Three phase wires, each 1.7 mm thick and 3.2 mm apart, leave a servo motor through a notch in its aluminium frame, and this part guides them and keeps water jets out together with a bead of sealant round its edge. Measured forward from the rear bracket's face, which closes the notch, the opening is 11 mm wide and 8 mm long with 2 mm corner radii, the wires stand at 3.3 mm, and the frame is 2 mm thick at the notch's middle. It is slid down the wires after they are connected, at a rate of 20,000 motors a year.

Rubber can seal on the wires and in the notch at once, so I press it in NBR. The plug is 0.1 mm larger than the notch on each side and at its end. The three holes are 1.5 mm, so each wire is gripped by 0.1 mm all round, yet the part still slides down them.

The plug is 2 mm deep and ends level with the top of the frame's bore. A flange of 15.4 x 10 mm, 1 mm thick, rests on the frame. It stops the plug from being pushed through and gives the sealant an edge to lie against.

Above the flange a tower of 11.6 x 3.4 mm rises 4 mm round the wires. It lengthens the seal and keeps the wires from bending sharply at the metal. Between the holes 1.7 mm of rubber remains.

CAD program (build123d, mm):

```python
"""Power grommet. z = 0 lies on the frame, y = 0 against the rear bracket."""

from build123d import *

SIDE = 40
FLANGE_L = 10
FRAME_L = 53.5
FRAME_AT = FLANGE_L
BRACKET_AT = FRAME_AT + FRAME_L
FRAME_BORE, NOTCH_W, NOTCH_L, NOTCH_R = 36, 11, 8, 2
WIRE_D = 1.7
WIRE_AT, WIRE_PITCH = 60.2, 3.2
GROMMET_SIZE, GROMMET_T, TOWER_SIZE, TOWER_H, GROMMET_SQUEEZE = (15.4, 10), 1, (11.6, 3.4), 4, 0.1
PHASE_Y = 12.8
PHASE_SPOTS = [(k * WIRE_PITCH, PHASE_Y) for k in (1, 0, -1)]  # U, V, W


def rounded(corners):
    """A polygon from corners (x, y) or (x, y, radius)."""
    with BuildSketch() as shape:
        Polygon(*[c[:2] for c in corners], align=None)
        for x, y, r in (c for c in corners if len(c) > 2):
            fillet(shape.vertices().sort_by_distance((x, y, 0))[0], r)
    face = shape.face()
    return face if face.normal_at().Z > 0 else -face


wires = BRACKET_AT - WIRE_AT
wide, long = NOTCH_W / 2 + GROMMET_SQUEEZE, NOTCH_L + GROMMET_SQUEEZE
with BuildPart() as grommet:
    with BuildSketch():
        RectangleRounded(*GROMMET_SIZE, 0.5, align=(Align.CENTER, Align.MIN))
    extrude(amount=GROMMET_T)
    with BuildSketch(Plane.XY.offset(GROMMET_T)):
        with Locations((0, wires)):
            RectangleRounded(*TOWER_SIZE, 0.6)
    extrude(amount=TOWER_H)
    extrude(rounded([(wide, 0), (wide, long, NOTCH_R), (-wide, long, NOTCH_R), (-wide, 0)]), (FRAME_BORE - SIDE) / 2)
    with Locations(*[(x, wires) for x, _ in PHASE_SPOTS]):
        Hole(WIRE_D / 2 - GROMMET_SQUEEZE)

result = grommet.part
```
